A floor-cleaning station has a hinged cover made as a hollow tray, and this part closes the tray's top for good and is the face that the owner sees and leans on. The tray is of PC-ABS. Its rim is 3 mm wide and measures 379 mm across and 287 mm deep, with corner radii of about 42 mm in front and 56 mm behind and slightly bowed sides. At the back, within 97 mm of the centre line, the tray's hinge knuckles stand out 7 to 11 mm past the rim, level with its top. Level with the rim stand ribs 1.8 mm thick: lengthwise ones on the centre line and 60 and 120 mm to each side, crosswise ones 68, 148 and 228 mm behind the front edge. A hand may press with 100 N anywhere. It is used indoors and wiped with damp cloths; 60,000 are needed a year.

The part is a cover plate that must look flat, carry a hand and join a PC-ABS tray permanently. I injection mould it in PC-ABS too, so that it can be welded to rim and ribs.

The plate is 3.4 mm thick. Its widest span, from an outer rib to the rim, is 66 mm, and 100 N on a strip 78 mm wide gives 3 × 100 × 66 / (2 × 78 × 3.4²) = 11 MPa, which is low for this plastic.

It measures 380 × 288 mm and so overhangs the rim by about 0.4 mm all round, which hides the joint from above except at the hinge, where the tray's knuckles stand out past the plate. The top edge is bevelled, 1 mm in over 0.8 mm of height.

Four ribs underneath, 14 mm long and 2 mm deep, stand just inside the front and rear cross ribs and place the plate fore and aft before welding. They are 1.6 mm thick, about half the plate, to keep sink marks off the visible face.

The part in build123d (millimetres):

```python
"""Lid. Its front edge lies at y = -18 and its underside at z = 473.1; the tray's cross ribs stand at y = 50, 130 and 210."""

import math
from build123d import *

DRAFT = 0.7
BODY_PLAN = (-60, 290, 205, 50, 75)
LID_PLAN = (-18, 270, 190, 42, 56)
FRONT_BOW, SIDE_BOW, REAR_BOW = 950, 850, 1100
SEAM_Y = 110
SEAM_DRAFT = 1.2
LID_TOP = 476.5
LID_PLATE = 3.4


def polar(r, degrees, at=(0, 0)):
    return (at[0] + r * math.cos(math.radians(degrees)), at[1] + r * math.sin(math.radians(degrees)))


def outline(points):
    """A closed sketch through (x, y) corners; a third number rounds that corner."""
    if sum(a[0] * b[1] - a[1] * b[0] for a, b in zip(points, points[1:] + points[:1])) < 0:
        points = points[::-1]
    ends = []
    for k, p in enumerate(points):
        here, r = Vector(*p[:2]), p[2] if len(p) > 2 else 0
        a, b = ((Vector(*q[:2]) - here).normalized() for q in (points[k - 1], points[(k + 1) % len(points)]))
        half = math.radians(a.get_angle(b)) / 2
        reach = r / math.tan(half) if r else 0
        ends.append((here + a * reach, here + (a + b).normalized() * (r / math.sin(half) - r) if r else None, here + b * reach))
    edges = []
    for (start, middle, end), following in zip(ends, ends[1:] + ends[:1]):
        if middle is not None:
            edges.append(Edge.make_three_point_arc(start, middle, end))
        if (following[0] - end).length > 1e-6:
            edges.append(Edge.make_line(end, following[0]))
    return upright(Face(Wire(edges)))


def upright(sketch):
    return sketch if sketch.normal_at().Z > 0 else -sketch


def rect(x0, x1, y0, y1, r=0):
    return outline([(x0, y0, r), (x1, y0, r), (x1, y1, r), (x0, y1, r)])


def plate(at, wide, long, r=0):
    return rect(at[0] - wide / 2, at[0] + wide / 2, at[1] - long / 2, at[1] + long / 2, r)


def placed(sketch, level, axis="z"):
    """A sketch of (x, y), (x, z) or (y, z), stood at that level of the third axis."""
    return {"z": Plane.XY.offset(level), "y": Plane.XZ.offset(-level), "x": Plane.YZ.offset(level)}[axis] * sketch


def pad(sketches, start, end, draft=DRAFT, axis="z", mode=Mode.ADD):
    """Extrudes sketches from start to end; they narrow by the draft on the way."""
    sketches = sketches if isinstance(sketches, list) else [sketches]
    forward = (end > start) != (axis == "y")
    faces = [placed(s if forward else -s, start, axis) for s in sketches]
    return extrude(faces, abs(end - start), taper=draft, mode=mode)


SIDES = (1, -1)  # left, right


def plan_arcs(size, inset):
    """Centre, radius, start and end angle of the arcs of the +x half, from the middle of the front and of the back to the side at y = SEAM_Y."""
    front, back, half, *corners = size
    lead = SIDE_BOW * math.sin(math.radians(SEAM_DRAFT))
    side_x = half - SIDE_BOW * math.cos(math.radians(SEAM_DRAFT))
    halves = []
    for way, end, bow, r in ((1, front, FRONT_BOW, corners[0]), (-1, back, REAR_BOW, corners[1])):
        a, b = (0, end + way * bow), (side_x, SEAM_Y + way * lead)
        apart = math.dist(a, b)
        spread = math.acos(((bow - r) ** 2 + apart**2 - (SIDE_BOW - r) ** 2) / (2 * (bow - r) * apart))
        first = math.degrees(math.atan2(b[1] - a[1], b[0] - a[0]) + way * spread)
        c = polar(bow - r, first, a)
        second = math.degrees(math.atan2(c[1] - b[1], c[0] - b[0]))
        last = -way * math.degrees(math.asin(lead / (SIDE_BOW - inset)))
        first = (first + 180) % 360 - 180
        halves.append([(a, bow - inset, 180 - first if first > 0 else -180 - first, first), (c, r - inset, first, second), (b, SIDE_BOW - inset, second, last)])
    return halves


def plan(size=BODY_PLAN, inset=0.0):
    edges = []
    for half in plan_arcs(size, inset):
        for k, (c, r, a0, a1) in enumerate(half):
            points = [polar(r, a, c) for a in (a0, (a0 + a1) / 2, a1)]
            edges += [Edge.make_three_point_arc(*((side * x, y) for x, y in points)) for side in (SIDES if k else (1,))]
    return upright(Face(Wire(edges)))


def plan_body(size, *levels):
    """A ruled body through (inset, z) levels of a plan."""
    return Solid.make_loft([placed(plan(size, inset), z).outer_wire() for inset, z in levels], ruled=True)


with BuildPart() as lid:
    add(plan_body(LID_PLAN, (0, LID_TOP - LID_PLATE), (0.04, LID_TOP - 0.8), (1, LID_TOP)))
    pad([plate((x, y), 14, 1.6) for x in (-90, 90) for y in (50 + 1.75, 210 - 1.75)], LID_TOP - LID_PLATE, LID_TOP - LID_PLATE - 2)  # locating ribs

result = lid.part
```
